A pair of these, one on each side, joins a landing leg to a drone's arm. Arm and leg are both 20 mm wide. Along the arm from the hub's rim, M3 bolts cross the arm at 8 and 32 mm, 5.5 mm above the axis. The leg is 10 mm deep; its root is centred at 8 mm on the arm's lower face, 10 mm below the axis, and it leans outward 6° from square to the arm. Its bolts are 5 and 20 mm along it. On landing, 45 N upward on the foot, 145 mm along the leg, bends the joint with 1.4 N m, shared by the pair. The joint must keep the leg's angle. With four legs on each of 200 drones, 1,600 are needed a year.

Because arm and leg are equally wide, a flat plate does the job without a bend, and the same piece serves both sides. It is laser-cut from 2.5 mm 6061-T6, tumbled and left bright.

The body covers the arm's full 20 mm height from 2 to 37 mm along it. A tongue 12 mm wide follows the leg for 25 mm. Half of 1.4 N m on the tongue's 60 mm³ is about 12 MPa, so the bolts' fit matters more than strength.

The four holes are therefore drilled in a jig at 3.1 mm, close on M3. The bolts stand 24 mm apart on the arm and 15 mm on the leg, and the remaining play still lets the foot move a little. All corners are rounded at 1.5 mm, including the inner one where the tongue meets the body.

The part in build123d (millimetres):

```python
"""Leg cheek. x runs along the arm from the hub's rim, y from the arm's axis toward the ground."""

from math import cos, radians, sin
from build123d import *

DIHEDRAL = 6  # the arms rise toward their tips in flight
LEG_SPLAY = 12  # from upright
M3_CLOSE = 3.1
TUBE = 20  # arm and leg tubes are drawn with sharp corners
CHEEK_BOLTS = (8, 32)  # along the arm from the rim; the legless arms are drilled too, so that any can take a leg
CROSS_Z = -5.5  # the motor-side wall takes these bolts' clamp edge-on; the motor leads pass on the belly side, in sleeving
LEG_SEAT = 8  # middle of the root, along the arm from the rim
LEG_MITRE = LEG_SPLAY - DIHEDRAL
LEG_BOLTS = (5, 20)  # along the leg from its root; close holes in leg, cheek and arm keep the leg's angle
CHEEK_T = 2.5
CHEEK_END = 37  # along the arm from the rim
CHEEK_W, CHEEK_RISE, CHEEK_R = 12, 25, 1.5  # the tongue beside the leg


def turned(x, y, angle):
    c, s = cos(radians(angle)), sin(radians(angle))
    return x * c - y * s, x * s + y * c


def on_leg(along, across=0):
    """A point of the leg in the arm's side view, from the rim."""
    x, y = turned(across, along, -LEG_MITRE)
    return LEG_SEAT + x, TUBE / 2 + y


CHEEK_HOLES = [*((x, CROSS_Z) for x in CHEEK_BOLTS), *(on_leg(s) for s in LEG_BOLTS)]

heel, toe = (LEG_SEAT + side * CHEEK_W / 2 / cos(radians(LEG_MITRE)) for side in (-1, 1))
with BuildPart() as cheek:
    with BuildSketch() as outline:
        Polygon((heel, -TUBE / 2), (CHEEK_END, -TUBE / 2), (CHEEK_END, TUBE / 2), (toe, TUBE / 2),
                on_leg(CHEEK_RISE, CHEEK_W / 2), on_leg(CHEEK_RISE, -CHEEK_W / 2), (heel, TUBE / 2), align=None)
        fillet(outline.vertices(), CHEEK_R)
        with Locations(*CHEEK_HOLES):
            Circle(M3_CLOSE / 2, mode=Mode.SUBTRACT)
    extrude(amount=CHEEK_T)

result = cheek.part
```
